The neutral terminal of a 600 V switch box has to stand clear of the earthed steel case. This part carries it. Datum: the terminal screw's axis, y upward.
- Two earthed M5 standoffs support it from behind, at y = -43 and 80, and hold its back 20.5 mm off the case. Their screw heads, 9.5 mm across, lie on its front.
- A copper strap, 20 mm wide, lies on its front from y = -9 to 54. Two 4 mm rivets hold it, at y = 32 and 44.
- Behind the strap, at the datum, stands the terminal's nut, 11 mm across and 4 mm long. The screw ends 3.5 mm behind the nut. No plastic may be clamped in the terminal's joint.
- Tightening the M6 terminal puts 3 N m on the strap. Tightening the M10 wire screw in the terminal's lug puts 14 N m on it, through the lug's anti-turn rib.
- At least 12.7 mm between neutral and earthed metal.
- It is fitted through an opening that reaches from y = -53 to 91.
- Quantity 2,000 a year; warm, dry air.

A flat strip of insulation is enough here, because the standoffs already give the distance to the case: 20.5 - 3.5 = 17 mm from the terminal screw's end. I rout it from 4 mm GPO-3, a glass polyester laminate, which needs no mould at 2,000 a year.

The strip is 24 mm wide, 2 mm more than the strap on each side, and 141 mm long. It passes the 144 mm opening and keeps 9 mm from each M5 hole's centre to the end. The nearest earthed screw head is 80 - 4.75 - 54 = 21 mm from the strap.

At the terminal an 11.5 mm hole lets the nut stand free. The screw therefore clamps metal on metal, and the joint can't loosen through creeping plastic. At 4 mm thickness the nut ends flush with the back.

The rivets, 12 mm apart, take the wire screw's 14 N m as 1,170 N each. On 4 x 4 mm of laminate that is 73 MPa, about half of what GPO-3 bears edgewise.

The model, in build123d:

```python
"""Neutral support. The terminal's nut stands free in a hole, so that no plastic lies in the joint."""

from build123d import *

M5_CLEAR = 5.5
SUPPORT_T = 4
NEUTRAL_RIVETS, SUPPORT_HOLES = (32, 44), (-43, 80)
CUT = Mode.SUBTRACT


def outline(points, r=0, mode=Mode.ADD):
    with BuildSketch() as shape:
        Polygon(*points, align=None)
        if r:
            fillet(shape.vertices(), r)
    add(shape.sketch, mode=mode)


def patch(x0, y0, x1, y1, r=0, mode=Mode.ADD):
    outline([(x0, y0), (x1, y0), (x1, y1), (x0, y1)], r, mode)


def circles(d, points, mode=Mode.ADD):
    with Locations(*points):
        Circle(d / 2, mode=mode)


with BuildPart() as p:
    with BuildSketch():
        patch(-12, SUPPORT_HOLES[0] - 9, 12, SUPPORT_HOLES[1] + 9, 3)
        circles(M5_CLEAR, [(0, y) for y in SUPPORT_HOLES], CUT)
        circles(4.1, [(0, y) for y in NEUTRAL_RIVETS], CUT)
        Circle(5.75, mode=CUT)
    extrude(amount=SUPPORT_T)

result = p.part
```
